The rotor of our drone's outrunner motor needs its magnetic return path, a part that also holds the magnets against spinning off.

Heights are from the motor's underside, diameters about its axis.
- Fourteen arc magnets, 20 x 7.8 x 1.2 mm, 1.4 g each, stand at 10.5–30.5. They are bonded inside this part, and their inner faces lie on 43.6 mm. Field in the air gap: about 0.9 T.
- The aluminium bell cap enters from above with a 46.07 mm spigot, at 30.5–33.5. It is pressed in and has a 50 mm rim above.
- The fixed base, 49.5 mm across, ends at 9.5 and must not be touched.

Top speed is 10,700 rpm and peak torque 1.3 N m. Air, dust and damp reach it. We build 16,000 motors a year.

Half of each pole's flux turns back through the wall. With 2 mm of steel that is 0.9 x 7.8 / (2 x 2) = 1.75 T, near the limit of ordinary steel. A 1 mm wall would need 3.5 T, which steel cannot carry. Aluminium would carry flux no better than air.

So the ring is S355, 50 mm outside and 46 mm inside, turned and bored from tube. One chucking keeps bore and outside concentric, which the small air gap and the balance need.

The spigot is 0.07 mm oversize. Even if it did not give, the ring would see 0.07 / 46 x 205,000 = 312 MPa, under the steel's 355 MPa yield. The magnets' pull at top speed is about 39 N each and adds little.

It runs from 10 to 33.5 mm, so it covers the magnets, takes the full spigot and clears the base by 0.5 mm. Edges have 0.2 mm chamfers. Paint keeps rust off the outside and the ends. The bore is masked for the press fit and the bond, which leaves bare steel between the magnets and below them. Once they are bonded, a thin coat of epoxy must seal it, kept off their inner faces.

CAD program (build123d, mm):

```python
"""Flux ring."""

from build123d import *

MOTOR_D = 50
RING_BORE, RING_Z = 46, (10, 33.5)  # its 2 mm wall carries the magnets' flux at 1.75 T
RING_EDGE = 0.2
BOTTOM = (Align.CENTER, Align.CENTER, Align.MIN)

with BuildPart() as ring:
    with Locations((0, 0, RING_Z[0])):
        Cylinder(MOTOR_D / 2, RING_Z[1] - RING_Z[0], align=BOTTOM)
        Cylinder(RING_BORE / 2, RING_Z[1] - RING_Z[0], align=BOTTOM, mode=Mode.SUBTRACT)
    chamfer(ring.edges().filter_by(GeomType.CIRCLE), RING_EDGE)

result = ring.part
```
